We trim an underwater vehicle on the quay by adding or removing identical plates, each worth about 50 g in water. One plate must suit four stacks, left and right, in two flooded places. Each stack is held by one M4 screw. The screw's length is fixed, so a nylon spacer of the same shape takes the place of each plate removed.

Nose: plates stand upright against a bulkhead, in a round recess of 150 about the hull's axis. The screws are 54.5 to each side of the axis and 13 below it. Keep the middle free for other units, out to 28 each side. Seven plates, at least one of them a spacer, may take 30 mm.

Tail: plates lie flat in a tapering cone, with screws 26 each side of the centre plane. Six plates hang from 32.5 to at most 57 below the axis. They go in from below, through an opening whose edge lies 18.5 ahead of the screws. The cone's outer radius is 77 there, 73 at the screws and 62.5 at 38 behind them.

They live in sea water and get handled with wet fingers. Yearly need: 288.

One outline has to fit a round recess and a tapering cone, on both sides of each. A 56 × 42 plate with one long corner cut off does it: the slope follows the recess in the nose and the narrowing cone in the tail. Turned over, the same plate serves the other side.

Stainless 316 needs no coating that handling would chip. Sea water trapped between the plates can still pit it, so the stacks are to be taken apart, rinsed in fresh water and dried before storage. At 4 mm the plate has 7.25 cm³, so it weighs 58 g in air and about 50 g in water. Seven make 28 mm and six make 24, within both depths.

The 4.5 hole lies 18 from one edge and 25.5 from the other, which keeps the plate's edge in the nose 29 from the centre plane and the middle free. Corners are rounded to 2 mm for the hands.

The flat outline is laser cut, tumbled to take off the burr, and passivated. No bend or thread is needed.

The part in CadQuery (millimetres):

```python
"""Trim weight, drawn flat with a corner at the origin.

x runs down in the nose and aft in the tail; y runs outward from the centre plane.
"""

import cadquery as cq

CLEAR = {3: 3.4, 4: 4.5, 5: 5.5, 10: 10.5}
TRIM_L, TRIM_W, TRIM_T, TRIM_NARROW, TRIM_TAPER, TRIM_HOLE = 56, 42, 4, 16, 40, (18, 25.5)

weight = (
    cq.Workplane("XY")
    .polyline([(0, 0), (TRIM_L, 0), (TRIM_L, TRIM_NARROW), (TRIM_L - TRIM_TAPER, TRIM_W), (0, TRIM_W)])
    .close()
    .extrude(TRIM_T)
    .edges("|Z")
    .fillet(2)
)
hole = cq.Workplane("XY").center(*TRIM_HOLE).circle(CLEAR[4] / 2).extrude(TRIM_T)

result = weight.cut(hole)
```
